- Protects a motor's encoder from splashes (IP54) and carries the feedback connector. A fitter removes it from behind.
- Datum: rear face of the motor's shield, z rearward; connector at 90°.
- Shield: round register 81.92 across and 3 high; four M4 threads on a 66 circle at 45°. The rim needs a seal.
- Encoder: 48 across, ends at z = 45; its holding arm has feet out to radius 36 at 90° and 270°.
- Fifteen wires fold above the encoder, up to radius 46, from z = 16 to 40.
- Connector: axis at z = 24, flange 32 square, barrel 21.6 across and 3 deep behind it, four M3 x 6 screws on a 26 square, sealed by a ring 22.5 to 28.7 across and 1 thick.
- Free room behind: up to z = 80.
- 3,000 a year.

This is a thin shell with screw wells, a connector boss and 21 fins, all drawn along one axis. Pressure die casting in A380 forms it in one shot, and only the rim, register, connector pad, its opening and the screw holes are machined.

Behind a thicker collar at the rim the wall is about 2.5 mm, and about 3 mm at the closed end. The room inside ends 1.8 mm behind the encoder. The boss, 37.6 mm wide, gives the folded wires their height.

The register recess is 82 mm across and 2.2 mm deep on a 3 mm step. Metal therefore meets metal, and the rim stands 0.8 mm off the shield, which squeezes a 1 mm gasket by a fifth. The connector's seal gets a 0.8 mm deep seat for the same reason.

The M4 screws stand in 8 mm wells that are walled off from the encoder's room. Their holes come out inside the rim's gasket, so a bonded seal washer, 7 mm across, must lie under each head. Ledges inside the boss keep the connector's M3 holes blind, so water cannot follow their threads.

CAD program (CadQuery, mm):

```python
"""Encoder cover, built rearward from its rim: z = 0 lies 0.8 mm behind the shield's rear face (X_END), and the connector is toward +y.

X_... are distances from the face of the motor's front flange.
"""

import math
import cadquery as cq

FRONT_L, HOUSING_L, REAR_L, COVER_L = 35, 98, 37, 49
GASKET_GAP = 0.8
X_HOUSING = FRONT_L
X_REAR = X_HOUSING + HOUSING_L
X_END = X_REAR + REAR_L
X_COVER = X_END + GASKET_GAP
CLEAR = {3: 3.4, 4: 4.5, 6: 6.6}  # ISO 273 clearance holes
TAP_DRILL = {3: 2.5, 4: 3.3, 6: 5}
COVER_PILOT_D, COVER_PILOT_H = 82, 3
COVER_COLLAR_R, COVER_COLLAR_L, COVER_CONE_L, COVER_R, COVER_END_R = 45, 14.5, 5, 42.4, 41.3
COVER_ROOM_R, COVER_ROOM_END_R, COVER_WALL = 40.4, 38.2, 3
FINS, FIN_R, FIN_END_R, FIN_ROOT_W, FIN_TIP_R, FIN_BLEND = 24, 47.4, 46, 5, 0.9, 0.8
BOSS_W, BOSS_TOP, BOSS_L, BOSS_DRAFT, PAD_TOP, PAD_L = 37.6, 55.4, 47, 0.8, 56.4, 40
BOSS_ROOM_W, BOSS_ROOM_TOP, LEDGE_GAP, LEDGE_AT = 32.4, 52.2, 21.6, 49.5  # the ledges keep the receptacle's screw holes blind
COVER_PCD, WELL_D, WELL_FLOOR, WELL_WALL, WELL_DRAFT = 66, 8, 6.5, 2.2, 1.6  # screw wells
COVER_SEAT = COVER_PILOT_H - GASKET_GAP
FEEDBACK_SEAT_D = 30.5
FEEDBACK_SCREW_THREAD, FEEDBACK_SCREW_DRILLED = 5, 5.8
FEEDBACK_WAY_D = 22
FEEDBACK_WAY_L = 8
FEEDBACK_W = 32
FEEDBACK_PITCH = 26
X_FEEDBACK = 194


def polar(r, angle):
    return r * math.cos(math.radians(angle)), r * math.sin(math.radians(angle))


def ring_of(pcd, count, first):
    return [polar(pcd / 2, first + k * 360 / count) for k in range(count)]


def slope(angle):
    return math.tan(math.radians(angle))


def outline(corners):
    """A closed sketch through corners (u, v), or (u, v, radius) where one is rounded."""
    sketch = cq.Sketch().polygon([c[:2] for c in [*corners, corners[0]]])
    for u, v, radius in (c for c in corners if len(c) == 3):
        sketch = sketch.vertices(cq.selectors.NearestToPointSelector((u, v, 0))).fillet(radius).reset()
    return sketch


def turned(corners, plane="XZ"):
    """A half section (r, z), revolved about z."""
    return cq.Workplane(plane).placeSketch(outline(corners)).revolve(360, (0, 0, 0), (0, 1, 0))


def blind_hole(d, depth, thread):
    """A drilled hole from z = 0 downward, with the drill's point; tapped at d over the length thread."""
    core = TAP_DRILL[d] / 2
    return turned([(0, 0), (0, -depth - core * slope(20)), (core, -depth), (core, -thread), (d / 2, -thread), (d / 2, 0)])


COVER_HOLES = ring_of(COVER_PCD, 4, 45)


def boss_section(width, top, radius):
    return outline([(-width / 2, 20), (width / 2, 20), (width / 2, top, radius), (-width / 2, top, radius)])


def round_corners_on_circle(sketch, r, radius):
    return sketch.reset().vertices().filter(lambda v: abs(v.Center().Length - r) < 0.001).fillet(radius).reset()


def finned_section(r, tip, root_w, tip_r, z):
    """The cover's barrel with its fins: wedges with round tips, from one side of the boss round to the other."""
    root, side = tip - 7, polar(tip_r, 75)
    shoulder = tip - tip_r + side[0]
    fin = (
        cq.Workplane()
        .moveTo(shoulder, -side[1])
        .threePointArc((tip, 0), (shoulder, side[1]))
        .lineTo(root, root_w / 2)
        .lineTo(root, -root_w / 2)
        .close()
        .val()
    )
    section = cq.Sketch().circle(r)
    for k in range(2, FINS - 1):
        section = section.face(fin, 90 + k * 360 / FINS)
    return round_corners_on_circle(section.clean(), r, FIN_BLEND).moved(cq.Location((0, 0, z)))


def cover_room_section(r, z):
    """The room in the cover, between the bosses of its four screw wells."""
    width = WELL_D + 2 * (WELL_WALL + z * slope(WELL_DRAFT))
    section = (
        cq.Sketch()
        .circle(r)
        .push(ring_of(COVER_PCD + 12, 2, 0))
        .slot(12, width, 0, mode="s")
        .reset()
        .push(ring_of(COVER_PCD + 12, 2, 90))
        .slot(12, width, 90, mode="s")
    )
    return round_corners_on_circle(section, r, 1.5).moved(cq.Location((0, 0, z)))


def boss_room_section(z):
    """The room in the connector boss, with a ledge under each pair of screws."""
    draft = z * slope(1.5)
    wall, ledge, gap = BOSS_ROOM_W / 2 - draft, LEDGE_AT - draft, LEDGE_GAP / 2 - draft
    half = [(8, 16), (wall, 31), (wall, ledge, 1), (gap, ledge, 0.8), (gap, BOSS_ROOM_TOP - draft, 1)]
    return outline(half + [(-u, v, *r) for u, v, *r in half[::-1]]).moved(cq.Location((0, 0, z)))


def cover_casting():
    """The cover as the die forms it."""
    room = (
        cq.Workplane()
        .placeSketch(cover_room_section(COVER_ROOM_R, 0), cover_room_section(COVER_ROOM_END_R, COVER_L - COVER_WALL))
        .loft(ruled=True)
        .faces(">Z")
        .edges()
        .fillet(1)
        .rotate((0, 0, 0), (0, 0, 1), 45)
    )
    boss_room = cq.Workplane().placeSketch(boss_room_section(0), boss_room_section(BOSS_L - COVER_WALL)).loft(ruled=True)

    cover = (
        cq.Workplane()
        .placeSketch(
            finned_section(COVER_R, FIN_R, FIN_ROOT_W, FIN_TIP_R, 0),
            finned_section(COVER_END_R, FIN_END_R, FIN_ROOT_W - 0.5, FIN_TIP_R - 0.3, COVER_L),
        )
        .loft(ruled=True)
    )
    # The fins' rounded ends, and the collar
    cover = cover.intersect(
        turned([(0, -1), (FIN_R + 0.2, -1), (FIN_END_R + 0.2, COVER_L + 0.1, 3), (0, COVER_L + 0.1)], "YZ")
    )
    cover = cover.union(
        turned([(0, 0), (COVER_COLLAR_R + 0.3, 0), (COVER_COLLAR_R, COVER_COLLAR_L),
                (COVER_END_R, COVER_COLLAR_L + COVER_CONE_L), (0, COVER_COLLAR_L + COVER_CONE_L)], "YZ")
    )
    # The boss, and the pad for the receptacle
    cover = cover.union(cq.Workplane().placeSketch(boss_section(BOSS_W, BOSS_TOP, 1.4)).extrude(BOSS_L, taper=BOSS_DRAFT))
    pad = PAD_TOP + (PAD_L + 2) * slope(BOSS_DRAFT)
    cover = cover.union(cq.Workplane().placeSketch(boss_section(FEEDBACK_W + 2, pad, 0.8)).extrude(PAD_L, taper=BOSS_DRAFT))

    well = cq.Solid.makeCone(WELL_D / 2, WELL_D / 2 + COVER_L * slope(WELL_DRAFT), COVER_L)
    wells = (
        cq.Workplane(origin=(0, 0, WELL_FLOOR))
        .pushPoints(COVER_HOLES)
        .eachpoint(lambda loc: well.moved(loc), useLocalCoordinates=True)
    )
    return cover.cut(room.union(boss_room)).cut(wells)


r = COVER_PILOT_D / 2
cover = (
    cover_casting()
    .cut(turned([(0, 0), (r + 0.3, 0), (r, 0.3), (r, COVER_SEAT), (0, COVER_SEAT)]))
    .cut(cq.Workplane().pushPoints(COVER_HOLES).circle(CLEAR[4] / 2).extrude(COVER_L))
)

# The receptacle's seat, way and screw holes
top_side = cq.Workplane(cq.Plane((0, PAD_TOP, X_FEEDBACK - X_COVER), (1, 0, 0), (0, 1, 0)))
screw_hole = blind_hole(3, FEEDBACK_SCREW_DRILLED, FEEDBACK_SCREW_THREAD).val()
screw_holes = top_side.rarray(FEEDBACK_PITCH, FEEDBACK_PITCH, 2, 2).eachpoint(
    lambda loc: screw_hole.moved(loc), useLocalCoordinates=True
)
cover = (
    cover.cut(top_side.rect(BOSS_W, 2 * COVER_L).extrude(2))
    .cut(top_side.circle(FEEDBACK_SEAT_D / 2).extrude(-GASKET_GAP))
    .cut(top_side.circle(FEEDBACK_WAY_D / 2).extrude(-FEEDBACK_WAY_L))
    .cut(screw_holes)
)

result = cover
```
